A stub shaft joins a gearmotor to the driven wheel of a robot mower. Distances run outward from the shaft's inner end. The motor's 12 mm shaft reaches in 15 mm, with a 4 x 4 x 12 mm key whose top is 7.5 mm from the axis. Two 6001 bearings (12 x 28 x 8, inner ring 17.1 mm outside) sit at 20 to 28 and 37 to 45 mm, each followed by a 9 mm collar. A steel wheel hub, bored 12.1 mm with two flats 10.1 mm apart, fills 54 to 78 mm, followed by a 2.5 mm washer and an M10 locknut up to 11.9 mm high. The wheel's cap leaves room to 94 mm. Torque is 4 Nm rated and 10 Nm peak; a root can knock the wheel with 300 N at 78.5 mm. Wet grass reaches the outer end. Two per mower makes 20,000 a year.

With 300 N acting 37.5 mm outside the outer bearing's middle, a 12 mm shaft sees 11,250 / 170 = 66 MPa. At the flats, even a plain 10 mm round would carry the 10 Nm peak at 51 MPa. C45 covers both easily; it is turned from bar and zinc plated against wet grass.

The inner end swells to 20 mm for the motor's bore and keyway. The keyway is broached into a 5 mm cross hole, which gives the chips a way out. A 16 mm step, 0.5 mm high, touches only the first bearing's inner ring and keeps the wide coupling off the outer one.

Flats 10 mm across drive the hub. They end at 76.5 mm, inside the hub, so the nut clamps hub, collars and inner rings, not the shaft's own shoulder. At 92.5 mm the M10 end just reaches through the locknut and stays inside the cap.

The model, in FreeCAD:

```python
"""Wheel shaft."""

import math

import FreeCAD as App
import Part
from FreeCAD import Vector

SIDES = (-1, 1)
SHAFT_D = 12
COUPLING = (20, 20)
SHAFT_FLATS, SHAFT_L = (10, 53.5, 76.5), 92.5
SHAFT_THREAD = 10
COUPLING_BORE = (15.5, 19.6)  # the depth of the reamer, and of the drill's point
DRIVE_KEY, CHIP_HOLE = (4, 7.8, 12.4), (5, 13.9)  # keyway for a DIN 6885 key 4 x 4 x 12: its width, its floor from the axis, its length; the hole in which the broach ends
SPACER = (12.1, 16, 9)


def turned(profile):
    """Revolves the (radius, z) points about z."""
    points = [Vector(r, 0, z) for r, z in profile]
    face = Part.Face(Part.makePolygon(points + points[:1]))
    return face.revolve(Vector(0, 0, 0), Vector(0, 0, 1), 360)


def shaft_profile():
    """From the threaded end to the coupling: (radius, z)."""
    r, thread, shoulder, (d, end) = SHAFT_D / 2, SHAFT_THREAD / 2, SHAFT_FLATS[2], COUPLING
    return [(thread - 1, SHAFT_L), (thread, SHAFT_L - 1), (thread, shoulder), (r - 0.5, shoulder), (r, shoulder - 0.5), (r, end), (SPACER[1] / 2, end), (SPACER[1] / 2, end - 0.5), (d / 2, end - 0.5), (d / 2, 0)]


(flats, start, end), (reamed, point), (key, floor, length), r = SHAFT_FLATS, COUPLING_BORE, DRIVE_KEY, SHAFT_D / 2
drilled = r - 0.125
shaft = turned([(0, SHAFT_L), *shaft_profile(), (r + 0.5, 0), (r, 0.5), (r, reamed), (drilled, reamed), (drilled, point - drilled / math.tan(math.radians(59))), (0, point)])
shaft = shaft.cut([Part.makeBox(8 - flats / 2, 16, end - start, Vector(min(side * flats / 2, side * 8), -8, start)) for side in SIDES])
shaft = shaft.cut(Part.makeCylinder(CHIP_HOLE[0] / 2, 24, Vector(-12, 0, CHIP_HOLE[1]), Vector(1, 0, 0)))
shaft = shaft.cut(Part.makeBox(floor, key, length, Vector(0, -key / 2, 0)))

result = shaft.removeSplitter()
Part.show(result)
```
